A mower's front stone flap hangs on three arms, and each arm swings through 31 degrees on a 12 mm bolt between two upright cheeks. The cheek is wanted, one form for all six places, 900 a year. Measured from the bolt's axis, the 4 mm deck's top lies 20 mm below, and a 24 mm high cross-rib stands on the deck 130 mm behind. Over each outer pair sits a 26 mm square stop block. The middle of its underside is 40.5 mm behind and 18.9 mm above the axis, and its screw points 40 degrees from vertical. The outer pairs are also tied by an 8 mm bolt 52 mm behind the axis. If the flap meets a post, one cheek takes 3 kN rearward. The closed flap pushes each block with about 0.7 kN. Expect wet grass and flying grit.

A flat plate on edge is stiff in just the direction in which a post pushes. At 6 mm of S355, 3 kN on the 12 mm bolt is only 42 MPa of bearing pressure. The foot runs back 130 mm to meet the cross-rib, so the push spreads along the deck instead of prying at one spot of 4 mm sheet. A tab, 20 mm wide and 3 mm deep, drops into a slot in the deck right under the bolt and sets the cheek's place for welding. The upper edge is cut at the stop's angle and 34 mm long, so the block finds its tilt without a gauge. Laser cutting gives outline, 12.5 mm bolt hole and 9 mm tie hole in one go. The inner pair keeps its unused tie hole, which costs less than a second part.

The model, in CadQuery:

```python
"""Flap lug."""

import math
import cadquery as cq

X = cq.Vector(1, 0, 0)
CLEAR = {4: 4.5, 6: 6.6, 8: 9, 10: 11, 12: 13.5}  # ISO 273 medium
LUG_HOLE = 12.5
DECK_Z = 180
DECK_LUG_T = 6
LUG_TAB = (20, 3)
FLAP_PIN = cq.Vector(0, -647, 200)
TAIL = (42, 2)
STOP_LEAN = 40
STOP_GAP = 12
FLAP_LUG_L = 130
LUG_TIE = 52


def sind(a):
    return math.sin(math.radians(a))


def cosd(a):
    return math.cos(math.radians(a))


STOP_WAY = cq.Vector(0, sind(STOP_LEAN), cosd(STOP_LEAN))
STOP = cq.Plane(cq.Vector(0, *TAIL) + X.cross(STOP_WAY) * 12, X, STOP_WAY)  # where the stop screw bears on the tail, about the flap's pin


def lug_foot(start, end, foot):
    """A lug's lower edge, with its tab."""
    half, tip = LUG_TAB[0] / 2, foot - LUG_TAB[1]
    return [(start, foot), (-half, foot), (-half, tip), (half, tip), (half, foot), (end, foot)]


foot = DECK_Z - FLAP_PIN.z
stop_face = [STOP.toWorldCoords((0, v, STOP_GAP)) for v in (17, -17)]
outline = [
    *lug_foot(-24, FLAP_LUG_L, foot),
    (FLAP_LUG_L, foot + 20),
    (72, foot + 20),
    *((q.y, q.z) for q in stop_face),
    (-6, 20),
    (-20, 10),
]

result = (
    cq.Workplane("YZ")
    .polyline(outline)
    .close()
    .moveTo(0, 0)
    .circle(LUG_HOLE / 2)
    .moveTo(LUG_TIE, 0)
    .circle(CLEAR[8] / 2)
    .extrude(DECK_LUG_T / 2, both=True)
)
```
